Learners drop this training drone onto its landing gear many times a day. Each of the four legs joins a skid to the frame, leaning 22.5 degrees from plumb. Distances run up the leg from the skid's axis.

- Lower end: a nylon cup, 22.4 mm bore, with its floor at 13 mm. An M3 bolt crosses it at 32 mm, parallel to the skid.
- Upper end: a clamping socket, 22.1 mm bore, from 481 mm to its floor at 517 mm. The leg stands on both floors.
- A brace fitting slides over the leg and is bolted at 243 mm, M3, square to the skid.
- Worst landing: 3 g on one side, which puts 265 N upward on one leg's foot.
- It must not stay bent after that.
- Grass, dew and sun; 240 a year.

Bending at the upper socket governs. The foot lies 481 × sin 22.5° = 184 mm to the side, so 265 N gives 49 N m there. A 22 × 1 mm tube has a section modulus of 331 mm³, hence 147 MPa.

The brace's bolt hole needs a look, because it pierces the two walls that bend most. There the moment is 24.6 N m on 263 mm³, or 94 MPa, and about three times that at the hole's edge: 280 MPa. That would bring 6061 to its yield point, while 7075-T6 bears about 500. So the leg is 7075, anodised against the wet.

The lower bolt runs parallel to the skid, through the walls that hardly bend.

The rest is simple: tube sawn to 504 mm, floor to floor, with two 3.4 mm cross holes drilled in a jig, 19 and 230 mm from the lower end.

The model, in CadQuery:

```python
"""Leg. z runs up it from its lower end, which lies 13 mm up from the skid's axis; y runs along the skid."""

import cadquery as cq

M3_CLEAR = 3.4
LEG_D = 22
LEG_SPAN = (13, 517)
BRACE_Z = 243
GEAR_WALL = 1
TEE_BOLT_Z = 32

LEG_CROSS_HOLES = [(z - LEG_SPAN[0], plane, M3_CLEAR) for z, plane in ((TEE_BOLT_Z, "XZ"), (BRACE_Z, "YZ"))]
diameter = LEG_D
wall = GEAR_WALL
length = LEG_SPAN[1] - LEG_SPAN[0]
holes = LEG_CROSS_HOLES

part = cq.Workplane("XY").circle(diameter / 2).circle(diameter / 2 - wall).extrude(length)
for z, plane, size in holes:
    part = part.cut(cq.Workplane(plane, origin=(0, 0, z)).circle(size / 2).extrude(diameter, both=True))

result = part
```
